- Keeps dust and fingers out of the slot that opens when a robot's round load plate rises 60 mm out of its cover.
- It hangs under the plate and turns with it. Datum: the plate's underside; depths are downward.
- The plate is 660 across, with eight M4 threads on a 618 circle.
- The cover's opening is 666. A brush ring under its rim, bore 660.4, closes the gap. At full lift the brush lies at depths 52 to 54 at the robot's sides, and 56 to 58 at front and rear, where the cover slopes.
- With the plate on its lower stop, the tyres can rise to depth 55.3.
- It carries no load but brush drag.
- 300 a year; a large injection mould can't be paid for.

The tyres and the brush pull the depth opposite ways. I make it 55 mm: the tyres clear by only 0.3 mm at worst, which is to be tested on formed pieces, and the lower edge reaches past the brush at the sides. At front and rear it ends about 0.6 mm above the brush at full lift, so a slit of that height stays open there; the brush spans the 3 mm gap to the cover's rim below it, all but (660.4 - 660) / 2 = 0.2 mm. A part that turns can't be deeper at two places only, so I accept that.

Vacuum-formed ABS, drawn to 2 mm over a raised tool, gives a large light ring at low tool cost. The wall leans 3° to leave the tool. It widens downward to 660 mm, so the brush comes closest near the lower edge, when the slot is widest.

An 8 mm corner leads into a flat flange with a 600 mm opening routed out. Its holes are 5.5 mm for M4 screws, so that the plastic can expand.

The part in CadQuery (millimetres):

```python
"""Apron. It shuts the slot between shell and raised plate."""

from math import radians, tan
import cadquery as cq

plate_d = 660
apron_h, apron_wall, apron_bore, apron_corner, apron_draft, apron_circle, apron_screws = 55, 2, 600, 8, 3, 618, 8
CLEAR = {3: 3.4, 4: 4.5, 5: 5.5, 6: 6.6, 8: 9}


def apron_body(inset, depth):
    """z = 0 is the face that lies under the load plate."""
    radius = lambda z: plate_d / 2 - inset - (apron_h + z) * tan(radians(apron_draft))
    return (
        cq.Workplane("XZ")
        .polyline([(0, -depth), (radius(-depth), -depth), (radius(-inset), -inset), (0, -inset)])
        .close()
        .revolve(360, (0, 0, 0), (0, 1, 0))
        .edges(">Z")
        .fillet(apron_corner - inset)
    )


outside, inside = apron_body(0, apron_h), apron_body(apron_wall, apron_h + 1)
apron = (
    outside.cut(inside)
    .faces(">Z")
    .workplane(origin=(0, 0, 0))
    .hole(apron_bore)
    .polarArray(apron_circle / 2, 0, 360, apron_screws)
    .hole(CLEAR[5])  # wide, so that the plastic can grow
)

result = apron
```
